A rodless air cylinder has a slot along its whole barrel, and this part keeps cardboard dust out of it. It lies in a groove 17.4 mm wide and 0.8 mm deep, over magnetic strips 6 mm either side of the centre line. Measured from the middle of the carriage at its front stop, the end caps' outer faces are 150 mm one way and 340.5 mm the other.

The carriage lifts the part 6.2 mm over a level crest 48 mm long, and wipers need it flat again 81 mm from the middle. This wave travels at up to 1.5 m/s on every stroke. In each cap an M4 screw passes through the part 10 mm behind the outer face and a second presses on it at 20 mm. Before that, a wire hook must be able to draw it taut. We need 1,000 a year.

The part has to flex on every stroke, stay flat elsewhere and be held by magnets. Hard-rolled 301 strip does all three, since rolling makes it magnetic. At 17 mm wide it has 0.2 mm a side in the groove.

I choose 0.2 mm thickness and let it spring to a 120 mm radius: 193,000 x 0.2/240 = 161 MPa, far below the strip's yield of 1,400 MPa. With slopes of 10 degrees the wave is flat again 80.2 mm from the middle, just inside the wipers. No bend is set in the metal, because the wave has to travel.

The ends stop 4 mm behind the caps' faces. Each has an eye 8 mm long and 5 mm wide, centred on the outer screw. It takes the hook, and lets the strip move 2 mm either way past the 4 mm screw while it is tensioned. Ends and eyes are laser-cut from bought strip.

The model, in CadQuery:

```python
"""Outer band."""

import math
import cadquery as cq

BORE_R = 20
STROKE = 190.5
DEAD_LENGTH = 300
LENGTH = DEAD_LENGTH + STROKE
CARRIAGE_Y = DEAD_LENGTH / 2  # middle of the carriage at the front stop
FLAT = 1  # the inner band lies as a chord this far inside the bore
OUTER_BAND_W, OUTER_T = 17, 0.2
INNER_T = 0.3
OUTER_INSET = 4
BAND_R, BAND_SLOPE = 120, 10  # radius and angle at which the carriage parts the bands: 240 MPa in the inner one
CREST = 24  # half length over which they stay parted
INNER_Z = BORE_R - FLAT
BLOCK_H = 5.9
OUTER_Z = INNER_Z + INNER_T + BLOCK_H
EYE_W, EYE_SPAN = 5, (6, 14)  # in the outer band, from the cap's face; the outer set screw passes through it
FLOOR_Z = 30.2
SHOE_T = 1.2


def band_wave(rise):
    """Half of the wave that the carriage makes in a band: (y, height) from the crest's end out to the flat."""
    slope = math.radians(BAND_SLOPE)
    run, drop = BAND_R * math.sin(slope), math.copysign(BAND_R * (1 - math.cos(slope)), rise)
    straight = abs(rise - 2 * drop) / math.tan(slope)
    return [(CREST, rise), (CREST + run, rise - drop), (CREST + run + straight, drop), (CREST + 2 * run + straight, 0)]


OUTER_RISE = FLOOR_Z + SHOE_T - OUTER_Z


def from_faces(distance):
    """The two places along a band that lie so far behind the caps' faces."""
    return (distance - CARRIAGE_Y, LENGTH - CARRIAGE_Y - distance)


def wave_side(rise, thickness, offset):
    """The wave's corner points (y, z) from end to end, on the surface so far above the band's middle."""
    slopes = [math.radians(s) for s in (0, BAND_SLOPE, BAND_SLOPE, 0)]
    half = [
        (y + offset * math.sin(s), z + thickness / 2 + offset * math.cos(s))
        for (y, z), s in zip(band_wave(rise), slopes)
    ]
    return [(-y, z) for y, z in reversed(half)] + half


def band(width, thickness, rise, inset):
    """A flat spring strip as it lies round the carriage; the origin is on its underside, in the middle of the wave."""
    start, end = from_faces(inset)
    under = wave_side(rise, thickness, -thickness / 2)
    top = wave_side(rise, thickness, thickness / 2)[::-1]

    profile = cq.Workplane("YZ").moveTo(start, 0)
    for p, q in zip(under[::2], under[1::2]):
        profile = profile.lineTo(*p).tangentArcPoint(q, relative=False)
    profile = profile.lineTo(end, 0).lineTo(end, thickness)
    for p, q in zip(top[::2], top[1::2]):
        profile = profile.lineTo(*p).tangentArcPoint(q, relative=False)
    return profile.lineTo(start, thickness).close().extrude(width / 2, both=True)


eyes = (
    cq.Workplane("XY")
    .pushPoints([(0, y) for y in from_faces(sum(EYE_SPAN) / 2)])
    .slot2D(EYE_SPAN[1] - EYE_SPAN[0], EYE_W, 90)
    .extrude(1, both=True)
)

result = band(OUTER_BAND_W, OUTER_T, OUTER_RISE, OUTER_INSET).cut(eyes)
```
